In a round pump plug, 52 socket contacts must stay in place while 100 N of mating force pushes them back, and this part, made 2,000 times a year, holds them. Four contacts with 2.5 mm bodies and 3.0 mm collars stand at 4.5 mm radius, starting at 45 degrees; 21 and 27 contacts with 1.8 mm bodies and 2.3 mm collars stand evenly at 11.1 and 14.5 mm, both rings starting at 0 degrees. Measured back from the contacts' mouths, the collars lie from 9.2 to 10 mm, a rubber insert ends at 8 mm, and a support ring of 32.4 mm bore starts at 11 mm, all inside a 35 mm metal bore; the circuits are tested at 1,500 V AC and run at up to 120 V and 60 C.

Rubber alone would let the contacts creep back under the mating force, so a rigid disc takes it and passes it to the support ring. The disc is injection moulded in glass-filled PBT round the finished contacts, whose ends the mould holds in position. That saves 52 separate clips and leaves no air gap beside a contact.

The disc is 3 mm thick, which buries the collars under 1.2 mm of plastic in front and 1.0 mm behind. The closest collars are 1.0 mm apart, with solid plastic between them for the 1,500 V test.

As a solid plate held at its rim it would see about 1.25 x 100 / (π x 3²) = 4.4 MPa. Only 1.0 mm in every 3.3 mm is plastic at the collars, which raises that to about 15 MPa, low for this material. The disc is 34.8 mm across at the back, 0.2 mm under the metal bore, and narrows forward with 1 degree of draft. The support ring bears outside the outermost contacts.

CAD program (build123d, mm):

```python
"""Socket carrier. A rigid disc, moulded round the sockets' collars. z runs backward; the contacts' mouths lie at z = 3."""

from math import cos, radians, sin, tan
from build123d import *

RUN = 0.2
DRAFT = 2
SIGNAL, POWER = (1, 1.8, 2.3, 1.1), (1.6, 2.5, 3, 1.7)
COLLAR_L = 0.8
SOCKET_L = 10
SHELL_BORE = 35
SOCKET_Z = 3
INSERT_END = 11
CARRIER_END = 14
SOCKET_RINGS, POWER_RING = [(11.1, 21), (14.5, 27)], 4.5  # radius and count; over 3 mm lie round each power socket


def polar(r, angle, z=0):
    return Vector(r * cos(radians(angle)), r * sin(radians(angle)), z)


SIGNAL_SOCKETS = [polar(r, 360 * k / n) for r, n in SOCKET_RINGS for k in range(n)]
POWER_SOCKETS = [polar(POWER_RING, 45 + 90 * k) for k in range(4)]


def rod(d, z0, z1, d1=None, mode=Mode.ADD):
    """A round step about z, tapering to d1 if that is given."""
    base = Plane.XY.offset(z0)
    add(Solid.make_cone(d / 2, d1 / 2, z1 - z0, base) if d1 else Solid.make_cylinder(d / 2, z1 - z0, base), mode=mode)


def bore(d, z0, z1, d1=None):
    rod(d, z0, z1, d1, Mode.SUBTRACT)


def taper(depth, angle=DRAFT):
    """What draft takes off a width or diameter."""
    return 2 * depth * tan(radians(angle))


with BuildPart() as carrier:
    rod(SHELL_BORE - RUN - taper(CARRIER_END - INSERT_END, 1), INSERT_END, CARRIER_END, SHELL_BORE - RUN)
    for (_, body, collar, _), places in ((SIGNAL, SIGNAL_SOCKETS), (POWER, POWER_SOCKETS)):
        with Locations(*places):
            bore(body, INSERT_END, CARRIER_END)
            bore(collar, SOCKET_Z + SOCKET_L - COLLAR_L, SOCKET_Z + SOCKET_L)

result = carrier.part
```
